We need 1,200 output shafts a year for a sealed servo; each takes 17.7 N·m from the last pinion and turns the user's horn through 180°. Measured up from the shaft's lower end, a 7 × 22 × 7 mm bearing sits at 0 to 7 mm, an 8 × 22 × 7 mm one at 23.2 to 30.2 mm, and a sealing ring for an 8 mm shaft at 31.85 mm. The pinion has 13 teeth, module 0.7, 25°, shift +0.5, stands 17.5 mm away and is toothed from 11.05 to 18.8 mm. Other wheels pass 4.75 mm from the axis at 7.15 to 8.75 mm and 5.2 mm from it above 18.8 mm. The horn has the 8 mm, 25-tooth servo spline and an M3 screw, lies above 34 mm, and may pull sideways with 708 N at 38 mm. A sensor stem with a 3.96 × 5 mm plug enters the lower end.

Stall puts 17,700 / 12.95 = 1,367 N on the teeth, so the piece is 16MnCr5, turned, hobbed, case-hardened and ground. Wheel and shaft are one piece, with no joint to slip under 17.7 N·m.

The centre distance and the pinion fix 37 teeth with shift −0.5. They are 7.5 mm wide and lie within the pinion's length. The shank below is 9 mm and the collar above 10 mm. Both give the bearings a shoulder, pass the neighbouring wheels by 0.25 and 0.2 mm, and stay under the tooth roots, so the hob runs clear.

The spline is 7.1 mm at its root, where torsion round the M3 hole is 259 MPa. Its flutes run out on the hob's 16 mm circle and end above the sealing ring's centre. The ring runs on a 7.97 mm land that nickel plating brings to 7.99 mm, so the upper bearing still slips over it.

CAD program (build123d, mm):

```python
"""Output gear."""

import math
from collections import namedtuple
from build123d import *

BREAK = 0.3
CEILING = 60.2
DECK = 44
Gear = namedtuple("Gear", "module teeth shift angle addendum", defaults=(20, 1))
OUTPUT_WHEEL = Gear(0.7, 37, -0.5, 25)
BACKLASH = 0.02  # taken off every tooth
FACE_4 = 7.5
GEAR_BREAK = 0.15
ROOT_R = 0.5
JOURNAL_PLAY = 0.01
OUTPUT_END_PLAY = 0.05
UPPER_BEARING, LOWER_BEARING, BEARING_CORNER = (8, 22, 7), (7, 22, 7), 0.3
SPLINE, SHAFT_TOP, SPLINE_BEVEL = Gear(0.3, 25, 0.6, 25, 0.07), 78.3, 0.5  # 8 mm 25T servo spline, 7.9 over and 7.1 under its teeth
SPLINE_FROM, SPLINE_HOB, FLUTE_FLAT = 72.1, 16, 0.1
LAND_TOP, LAND_TAPER = 69.5, 0.3  # end of the ground diameter, and the lead-in for ring and bearing
NICKEL = 0.01  # on spline and ring land
LAND_D, LAND_BOTTOM = UPPER_BEARING[0] - JOURNAL_PLAY - 2 * NICKEL, CEILING + UPPER_BEARING[2]  # once plated, the land has the seat's size and the bearing slips over it
HORN_THREAD, HORN_PITCH, HORN_TAP, HORN_DRILL, HORN_MOUTH = 3, 0.5, 6, 7.5, 3.7  # M3 horn screw, depth
OUTPUT_WHEEL_Z, SHANK_D, COLLAR_D = 48.1, 9, 10  # the abutments that the 627 and the 608 ask for
SHAFT_BOTTOM, COLLAR_TOP = DECK - LOWER_BEARING[2], CEILING - OUTPUT_END_PLAY
STEM_PLUG_D = 4
STEM_PLUG = 5


def level(z):
    return Plane.XY.offset(z)


def tip_radius(gear):
    return gear.module * (gear.teeth / 2 + gear.shift + gear.addendum)


def root_radius(gear):
    return gear.module * (gear.teeth / 2 + gear.shift - 1.25)


def gear_outline(gear, thinned=BACKLASH):
    """Involute teeth with round roots; the first tooth points along +X."""
    module, teeth, shift, alpha = gear.module, gear.teeth, gear.shift, math.radians(gear.angle)
    base, tip, root = module * teeth / 2 * math.cos(alpha), tip_radius(gear), root_radius(gear)
    foot = max(base, root + 0.22 * module)
    thickness = module * (math.pi / 2 + 2 * shift * math.tan(alpha)) - thinned

    def flank(radius):
        roll = math.acos(base / radius)
        return math.degrees(thickness / (module * teeth) + math.tan(alpha) - alpha - math.tan(roll) + roll)

    def at(radius, turn):
        return Vector(radius, 0).rotate(Axis.Z, turn)

    radii, pitch, edges = [foot + (tip - foot) * k / 4 for k in range(5)], 360 / teeth, []
    for turn in (k * pitch for k in range(teeth)):
        edges += [Edge.make_spline([at(r, turn - flank(r)) for r in radii]),
                  Edge.make_three_point_arc(at(tip, turn - flank(tip)), at(tip, turn), at(tip, turn + flank(tip))),
                  Edge.make_spline([at(r, turn + flank(r)) for r in reversed(radii)]),
                  Edge.make_three_point_arc(at(foot, turn + flank(foot)), at(root, turn + pitch / 2), at(foot, turn + pitch - flank(foot)))]
    return Face(Wire(edges))


def section(points):
    """Half section of a round piece from (radius, height) points."""
    with BuildSketch(Plane.XZ) as half:
        with BuildLine():
            Polyline(*points, close=True)
        make_face()
    return half.sketch


def seat(x, y, z, steps, way, lead=BREAK):
    """A stepped bore with a lead-in, entered at z and running up (1) or down (-1); steps are (diameter, depth)."""
    points, depth = [(0, 0), (steps[0][0] / 2 + lead, 0)], lead
    for d, end in steps:
        points += [(d / 2, depth), (d / 2, end)]
        depth = end
    return Pos(x, y, z) * Solid.revolve(section([(r, way * h) for r, h in points + [(0, depth)]]).face(), 360, Axis.Z)


def output_profile():
    """Outside of the output gear shaft, from its lower end up."""
    low, seat_r, wheel = (LOWER_BEARING[0] - JOURNAL_PLAY) / 2, (UPPER_BEARING[0] - JOURNAL_PLAY) / 2, tip_radius(OUTPUT_WHEEL)
    under, over, spline = OUTPUT_WHEEL_Z, OUTPUT_WHEEL_Z + FACE_4, tip_radius(SPLINE)
    points = [(low - BREAK, SHAFT_BOTTOM), (low, SHAFT_BOTTOM + BREAK), (low, DECK), (SHANK_D / 2, DECK), (SHANK_D / 2, under),
              (wheel - GEAR_BREAK, under), (wheel, under + GEAR_BREAK), (wheel, over - GEAR_BREAK), (wheel - GEAR_BREAK, over),
              (COLLAR_D / 2, over), (COLLAR_D / 2, COLLAR_TOP), (seat_r, COLLAR_TOP),
              (seat_r, LAND_BOTTOM - BEARING_CORNER), (LAND_D / 2, LAND_BOTTOM), (LAND_D / 2, LAND_TOP),
              (spline, LAND_TOP + LAND_TAPER), (spline, SHAFT_TOP - SPLINE_BEVEL), (spline - SPLINE_BEVEL, SHAFT_TOP)]
    return [(r, z - SHAFT_BOTTOM) for r, z in points]


def with_bore(outside, bore=0, edge=GEAR_BREAK):
    """Closes an outside profile along the axis, or along a bore with broken edges."""
    bottom, top, r = outside[0][1], outside[-1][1], bore / 2
    inside = [(r + edge, top), (r, top - edge), (r, bottom + edge), (r + edge, bottom)] if bore else [(0, top), (0, bottom)]
    return section(outside + inside)


def tooth_gaps(gear, bottom, top):
    """What the hob takes away between two heights."""
    ring = Face(Wire.make_circle(tip_radius(gear) + 1), [gear_outline(gear).outer_wire()])
    return Solid.extrude(level(bottom) * ring, (0, 0, top - bottom))


def spline_flute():
    """One flute of the spline, on +X: straight from the shaft's end, then out along the circle of the hob."""
    root, hob, turn = root_radius(SPLINE), SPLINE_HOB / 2, SPLINE_FROM - SHAFT_BOTTOM
    depth, top = 2.25 * SPLINE.module, SHAFT_TOP - SHAFT_BOTTOM + 1
    mouth = FLUTE_FLAT / 2 + depth * math.tan(math.radians(SPLINE.angle))
    with BuildPart() as flute:
        with BuildSketch(level(turn)) as vee:
            Polygon((root, -FLUTE_FLAT / 2), (root + depth, -mouth), (root + depth, mouth), (root, FLUTE_FLAT / 2), align=None)
        extrude(amount=top - turn)
        revolve(vee.sketch, Axis((root + hob, 0, turn), (0, -1, 0)), 30)
    return flute.part


wheel_z, top, flute = OUTPUT_WHEEL_Z - SHAFT_BOTTOM, SHAFT_TOP - SHAFT_BOTTOM, spline_flute()
with BuildPart() as shaft:
    revolve(with_bore(output_profile()), Axis.Z)
    wheel_faces = shaft.faces().filter_by(Plane.XY).sort_by(SortBy.AREA)[-2:]
    fillet([face.inner_wires()[0].edge() for face in wheel_faces], ROOT_R)
    shoulders = [shaft.faces().filter_by(Plane.XY).sort_by_distance((0, 0, z - SHAFT_BOTTOM))[0] for z in (DECK, COLLAR_TOP)]
    fillet([face.inner_wires()[0].edge() for face in shoulders], BEARING_CORNER)
    add(tooth_gaps(OUTPUT_WHEEL, wheel_z - 1, wheel_z + FACE_4 + 1), mode=Mode.SUBTRACT)
    with PolarLocations(0, SPLINE.teeth, 180 / SPLINE.teeth):
        add(flute, mode=Mode.SUBTRACT)
    add(seat(0, 0, top, [(HORN_THREAD, HORN_TAP), (HORN_THREAD - HORN_PITCH, HORN_DRILL)], -1, (HORN_MOUTH - HORN_THREAD) / 2), mode=Mode.SUBTRACT)
    add(seat(0, 0, 0, [(STEM_PLUG_D, STEM_PLUG + 0.5)], 1), mode=Mode.SUBTRACT)

result = shaft.part
```
